Inside a sealed battery tube of 106.9 mm bore, nine 21.7 mm lithium-ion cells of 68 g each stand side by side, and two carriers along the bank keep them apart and centred. The tube holds two such banks in line; it has the 106.9 mm bore at the first and last of the four carriers, and is opened out to 108.4 mm at the two between. Measured from the tube's axis, x across and y up, the cells lie at (0, −39.5), (±22.7, −32.4), (±37.1, −13.5), (±26.2, 7.7) and (±11.9, −11.2), and three M3 tie rods with 6 mm spacers at (0, 46.5) and (±36.9, −28.3). Wires up to 4.6 mm thick must pass above the cells, the material must not feed a fire, and the cells are glued in; 6,000 carriers are needed a year.

Nine cells, three rods and a wire way leave little but webs, so the carrier is a flat disc. At 6,000 a year moulding suits it, and PC-ABS of V0 grade puts itself out.

The disc is 106.5 mm across and 3 mm thick. The first and last carrier are 0.2 mm clear of the tube all round and centre the stack; the two between are 0.95 mm clear, and the rods keep them in line. The cell holes taper from 22.0 to 21.9 mm, which lets the mould's pins draw and leaves a thin gap for glue. The narrowest web between two cells is 1.7 mm.

The rod holes are 3.2 mm at their narrow end, so the 6 mm spacers bear on the disc's faces. A 32 mm window centred 21 mm above the axis takes the wires. It stays 2.3 mm clear of the nearest cells and removes plastic where no cell needs it. All holes run straight through, so the tool needs no slides.

The model, in CadQuery:

```python
"""Cell carrier."""

from math import cos, radians, sin
import cadquery as cq


def polar(r, degrees):
    return (r * cos(radians(degrees)), r * sin(radians(degrees)))


HULL_BORE = 106.9
CELL_D = 21.7
CELL_RING = 39.5
CELL_STEP = 35
KEEL_CELLS = [polar(CELL_RING, 270 + CELL_STEP * k) for k in (-1, 0, 1)]
SIDE_CELLS = [polar(CELL_RING, 270 + 2 * CELL_STEP), (26.2, 7.7), (11.9, -11.2)]
CELL_PLACES = [*SIDE_CELLS, *KEEL_CELLS, *((-x, y) for x, y in SIDE_CELLS)]
TIE_RODS = [polar(46.5, angle) for angle in (90, 270 - 1.5 * CELL_STEP, 270 + 1.5 * CELL_STEP)]
CARRIER_WINDOW, CARRIER_BORE, CARRIER_HEIGHT = (0, 21), 32, 3


def carrier_holes(places, d):
    pin = cq.Solid.makeCone((d + 0.1) / 2, d / 2, CARRIER_HEIGHT)
    return cq.Workplane("XY").pushPoints(places).eachpoint(lambda loc: pin.moved(loc))


carrier = (
    cq.Workplane("XZ")
    .polyline([
        (0, 0),
        ((HULL_BORE - 0.4) / 2, 0),
        ((HULL_BORE - 0.5) / 2, CARRIER_HEIGHT),
        (0, CARRIER_HEIGHT),
    ])
    .close()
    .revolve(360, (0, 0, 0), (0, 1, 0))
    .cut(carrier_holes(CELL_PLACES, CELL_D + 0.2))
    .cut(carrier_holes(TIE_RODS, 3.2))
    .cut(carrier_holes([CARRIER_WINDOW], CARRIER_BORE))
)

result = carrier
```
